A drone's 9.5 kg battery is dropped in from above between two horizontal beams. One guide on each beam steers it and carries half its weight. Datum: the beam's inner face and top edge.

- Beam: 60 mm high with a thin wall, which can take M4 rivet nuts whose heads stand 0.5 mm proud.
- Battery: its side stands 21 mm from the beam. It has an upright groove 30.6 mm wide and 6.8 mm deep, closed at the top by a shoulder that must rest 4 mm above the beam's top edge.
- On one side, an index plunger M12 × 1.5 with 20 mm of thread locks the battery. Its axis is 24 mm above the beam's top edge, centred on the groove.
- Load: 93 N down on each guide in a 2 g landing.
- The battery is changed many times a day, with dirty hands.
- 2,000 a year, one design for both beams.

The guide has to slide, carry and hold a thread. Glass-filled nylon does all three without scratching the battery, and moulding forms the whole shape in one piece.

A tongue 130 mm long enters the groove by 6 mm and leaves about 0.3 mm of play on each side. Over its top 16 mm it narrows from about 30 to 20 mm, so a battery put in slightly off line finds its way. The tongue's top face is the seat, 4 mm above the beam.

A solid tongue would sink and warp. It is hollow from the beam's side, with 3 mm walls and four 2.6 mm cross ribs.

The back plate is 60 × 54 × 4 mm with four screw holes, recessed 0.5 mm for the heads of the rivet nuts. Above the tongue a 20 mm boss, tied down by two webs, gives the plunger its full 20 mm of thread. The shape is symmetrical, so one tool serves both beams, and one boss stays empty.

The model, in build123d:

```python
"""Battery rail. x = 0 is the beam's centre line, 12.5 mm behind its inner face; z = 0 is its top edge. The guide stands out toward -x."""

from functools import cache
from math import radians, tan
from build123d import *

BEAM = 60
SIDE_W = 25
SIDE_R = 3
SIDE_X = 153.5
SIDE_IN = SIDE_X - SIDE_W / 2
RIVET_HEAD_H = 0.5
BATTERY_W = 240
RAIL_W = 30
RAIL_X = 114
RAIL_T = 4
RAIL_L = 130
RAIL_WALL = 3
RAIL_SCREWS = [(y, z) for y in (-23, 23) for z in (-19, 19)]
LATCH_Z = 24
LATCH_D = 12
LATCH_THREAD = 20
ADD = Mode.ADD
CUT = Mode.SUBTRACT


def slope(angle):
    return tan(radians(angle))


def both_sides(half):
    return [*half, *((-p[0], *p[1:]) for p in reversed(half))]


def outline(points, inset=0):
    """A polygon of (x, y) or (x, y, corner radius)."""
    with BuildSketch() as s:
        turn = sum(a[0] * b[1] - a[1] * b[0] for a, b in zip(points, [*points[1:], points[0]]))
        Polygon(*[p[:2] for p in points][::1 if turn > 0 else -1], align=None)
        for x, y, r in (p for p in points if len(p) == 3):
            fillet(s.vertices().sort_by_distance((x, y, 0))[0], r)
    return Face(s.face().outer_wire().offset_2d(-inset)) if inset else s.face()


def rect(x0, x1, y0, y1, r=0):
    with BuildSketch() as s, Locations(((x0 + x1) / 2, (y0 + y1) / 2)):
        RectangleRounded(abs(x1 - x0), abs(y1 - y0), r) if r else Rectangle(abs(x1 - x0), abs(y1 - y0))
    return s.face()


def centred(w, h, r=0, at=(0, 0)):
    return rect(at[0] - w / 2, at[0] + w / 2, at[1] - h / 2, at[1] + h / 2, r)


def disc(d, at=(0, 0)):
    return Face(Wire.make_circle(d / 2, Plane((*at, 0))))


def pad(sketch, start, end, draft=0, mode=ADD, on=Plane.XY):
    """Extrudes a sketch (or several) from one height over the plane to another; draft narrows it on the way."""
    solids = []
    for face in sketch if isinstance(sketch, list) else [sketch]:
        solid = Solid.extrude(Pos(0, 0, start) * face, (0, 0, end - start))
        if draft:
            sides = [f for f in solid.faces() if abs(f.normal_at().Z) < 0.5]
            solid = solid.draft(sides, Plane((0, 0, start), z_dir=(0, 0, end - start)), draft)
        solids.append(solid.moved(on.location))
    add(solids, mode=mode)


def holes(spots, d, start, end, on=Plane.XY, draft=0):
    pad([disc(d, at) for at in spots], start, end, draft, CUT, on)


@cache
def battery_rail_moulding():
    """Its long tongue, tapered at the top, runs in a groove of the battery, whose shoulder rests on it. The boss above takes the latch."""
    back, tip, half, low = -SIDE_W / 2, RAIL_X - SIDE_X, RAIL_W / 2 + 0.2, RAIL_T - RAIL_L
    top = RAIL_T + (SIDE_IN - BATTERY_W / 2) * slope(0.5)
    tongue = both_sides([(half, low, 5), (half, -12, 20), (half - 5, top, 4)])
    with BuildPart() as hollow:
        pad(outline(tongue, RAIL_WALL), back, tip + RAIL_WALL, 0.5, on=Plane.YZ)
        pad([centred(2 * RAIL_W, 2.6, 0, (0, low * k / 5)) for k in range(1, 5)], tip, back, 0.6, CUT, Plane.YZ)
    with BuildPart() as p:
        pad(centred(60, BEAM - 2 * SIDE_R, 5, (0, -BEAM / 2)), back, back - RAIL_T, 1, on=Plane.YZ)
        pad(outline(tongue), back, tip, 0.5, on=Plane.YZ)
        pad([disc(20, (0, LATCH_Z)), *(rect(y - 1.7, y + 1.7, top - 1, LATCH_Z - 6) for y in (-5, 5))], back, back - LATCH_THREAD, 0.8, on=Plane.YZ)
        add(hollow.part, mode=CUT)
        screws = [(y, z - BEAM / 2) for y, z in RAIL_SCREWS]
        holes(screws, 4.8, back, back - RAIL_T, Plane.YZ)
        holes(screws, 7.4, back, back - RIVET_HEAD_H, Plane.YZ)
        holes([(0, LATCH_Z)], LATCH_D - 2, back, back - LATCH_THREAD, Plane.YZ, 0.8)
    return p.part


with BuildPart() as p:
    add(battery_rail_moulding())
    holes([(0, LATCH_Z)], LATCH_D, 0, -2 * SIDE_W, Plane.YZ)

result = p.part
```
